- Frame of a small plasma source: the source bolts to its front, a sheet-metal electronics box to its rear. 300 a year.
- Datum: source axis on the front face; x, z in mm, seen from the rear.
- Front: source cap with a pilot 19.9 × 2, held by three M4 screws from behind at radius 18 (30°, 150°, 270°). Three M5 tie rods at radius 28, same angles, each pulling 4 kN, in spacers with pilots 6.96 × 1.6. Guard screws M3 at (±14.5, ±36.5).
- Rear: flat box wall, M4 at (±24, ±32). M3 at (±30, ±22) and (0, 30).
- Through it: two insulating bushes 6.9, collars 9.8 × 2 at the rear, at (±16.75, −22). A 5 mm ferrule at (−13, 24.9), its rear collar 9 × 1.95 with a flat 3 from centre, facing away from the axis.
- The bench is 45 below the axis. The unit's centre of mass lies 14 behind the datum face, so this part must carry the front.
- Keep it light; it conducts heat and earth.

Everything meets on two parallel faces, so this is a milled plate of 6061, 72 × 90 × 16 mm. Solid, it would weigh 280 g; steel would be nearly three times that. It stays bare, since heat and earth pass through its faces.

The 90 mm height puts its lower edge on the bench, 45 mm under the axis, in front of the centre of mass.

The thickness gives the tie rods a long grip. Behind a 7 × 2 mm seat for each spacer's pilot, 14 mm of M5 thread remains, up to 2.8 diameters in aluminium for 4 kN. The cap's screw heads sink into counterbores 8 × 6 mm, so the box wall lies flat and 10 mm of metal stays under each head.

A 20 × 2.5 mm recess centres the cap, with 0.5 mm to spare in depth. The ferrule's pocket has a flat at 3.05 mm, which stops it turning. The box's M4 threads are blind, 10 mm deep. The front is faced and takes pilot, rods and guard threads in one setting, which keeps them true to each other.

The model, in CadQuery:

```python
"""Mounting block. Its origin is the brief's datum, but y points up (the brief's z) and z points to the rear."""

from math import atan2, cos, degrees, radians, sin, sqrt
import cadquery as cq

AXIS_Z = 45  # source axis over the box's floor
BLOCK_W, BLOCK_H, BLOCK_T = 72, 2 * AXIS_Z, 16
BOX_H = AXIS_Z + 40
EDGE, FINE_EDGE = 0.4, 0.2  # broken edges of machined pieces
M4_CLEAR = 4.5
PITCH = {3: 0.5, 3.5: 0.6, 4: 0.7, 5: 0.8, 6: 1, 10: 0.75}
TAP_ROOM = 3  # pitches of drilled hole under a blind thread
CHASSIS_THREAD = 10
M3_THREAD = 7
CAP_SCREW_R = 18
PILOT_D = 20
PILOT_DEEP = 2.5
ROD_D = 5
ROD_R, ROD_FIRST = 28, 30  # their circle, and the first one's angle
SPACER_SEAT, SPACER_SEAT_DEEP = 7, 2  # for the spacers' pilots
SINK_D, SINK_DEEP = 8, 6  # counterbores for the cap's screws
PROBE_UP = 30
COIL_R = 16.75
LEAD_DROP = 22
LEADS = [(side * COIL_R, -LEAD_DROP) for side in (-1, 1)]
BUSH_D = 7
BUSH_COLLAR_D, BUSH_COLLAR_T = 10, 2
EAR_SCREW_X = 14.5
EAR_SCREW_Z = 36.5
SHEET_T = 1.21
CHASSIS_SCREWS = [(x, z) for x in (-24, 24) for z in (-32, 32)]  # from the axis
BOARD_T = 1.6
MATCH_POSTS = [(x, z) for x in (-30, 30) for z in (-22, 22)]  # from the axis
CONTROL_POST_L = 10
CONTROL_Z = BOX_H - SHEET_T - CONTROL_POST_L  # solder side of the control board in the box; its parts hang below
LAMP_W = 4.6
LAMP_Z = CONTROL_Z - BOARD_T - LAMP_W / 2
LIGHT_HOLE = 5.1
LIGHT_X, LIGHT_UP = 13, LAMP_Z - AXIS_Z
KEY_T = 2
KEY_FLAT = 3
KEY_SEAT_D, KEY_SEAT_CORNER, KEY_PLAY = 11.2, 1.7, 0.05
KEY_TURN = degrees(atan2(LIGHT_UP, -LIGHT_X))


def polar(r, angle):
    return r * cos(radians(angle)), r * sin(radians(angle))


def tapped_hole(d, deep):
    """A blind thread from z = 0 downward, over its deeper tap drill."""
    r, drilled = (d - PITCH[d]) / 2, deep + TAP_ROOM * PITCH[d]
    return (
        cq.Workplane("XZ")
        .polyline([(0, 0), (d / 2, 0), (d / 2, -deep), (r, -deep), (r, -drilled), (0, -drilled - 0.6 * r)])
        .close()
        .revolve(360, (0, 0, 0), (0, 1, 0))
    )


RODS = [polar(ROD_R, ROD_FIRST + 120 * k) for k in range(3)]
CAP_SCREWS = [polar(CAP_SCREW_R, ROD_FIRST + 120 * k) for k in range(3)]
EAR_SCREWS = [(i * EAR_SCREW_X, k * EAR_SCREW_Z) for k in (1, -1) for i in (1, -1)]


def key_seat():
    """The block's pocket for the ferrule's collar."""
    flat = KEY_FLAT + KEY_PLAY
    half = sqrt((KEY_SEAT_D / 2) ** 2 - flat**2)
    return (
        cq.Workplane("XY")
        .moveTo(flat, half)
        .threePointArc((-KEY_SEAT_D / 2, 0), (flat, -half))
        .close()
        .extrude(-KEY_T)
        .edges("|Z")
        .fillet(KEY_SEAT_CORNER)
        .rotate((0, 0, 0), (0, 0, 1), KEY_TURN)
        .translate((-LIGHT_X, LIGHT_UP, BLOCK_T))
    )


m3_hole, m4_hole, seat = tapped_hole(3, M3_THREAD), tapped_hole(4, CHASSIS_THREAD), key_seat()
bottom = cq.Workplane("XY")
top = cq.Workplane("XY", origin=(0, 0, BLOCK_T))

block = (
    cq.Workplane("XY")
    .box(BLOCK_W, BLOCK_H, BLOCK_T, centered=(True, True, False))
    .edges("|Z")
    .fillet(EDGE)
    .faces("|Z")
    .edges()
    .chamfer(FINE_EDGE)
)
block = (
    block.cut(bottom.circle(PILOT_D / 2).extrude(PILOT_DEEP))  # centres the rear cap
    .faces("<Z")
    .edges(cq.selectors.RadiusNthSelector(-1))
    .chamfer(EDGE)
)
block = (
    block.copyWorkplane(top)
    .pushPoints([(-LIGHT_X, LIGHT_UP)])
    .hole(LIGHT_HOLE)
    .cut(seat)
)
block = (
    block.copyWorkplane(top)
    .pushPoints(RODS)  # M5 through
    .hole(ROD_D)
    .copyWorkplane(bottom)
    .pushPoints(RODS)
    .circle(SPACER_SEAT / 2)
    .cutBlind(SPACER_SEAT_DEEP)
    .copyWorkplane(top)
    .pushPoints(CAP_SCREWS)
    .cboreHole(M4_CLEAR, SINK_D, SINK_DEEP)
    .copyWorkplane(top)
    .pushPoints(LEADS)
    .cboreHole(BUSH_D, BUSH_COLLAR_D, BUSH_COLLAR_T)
)
for x, y in CHASSIS_SCREWS:
    block = block.cut(m4_hole.translate((x, y, BLOCK_T)))
for x, y in [(0, PROBE_UP), *MATCH_POSTS]:
    block = block.cut(m3_hole.translate((x, y, BLOCK_T)))
for x, y in EAR_SCREWS:
    block = block.cut(m3_hole.rotate((0, 0, 0), (1, 0, 0), 180).translate((x, y, 0)))

result = block
```
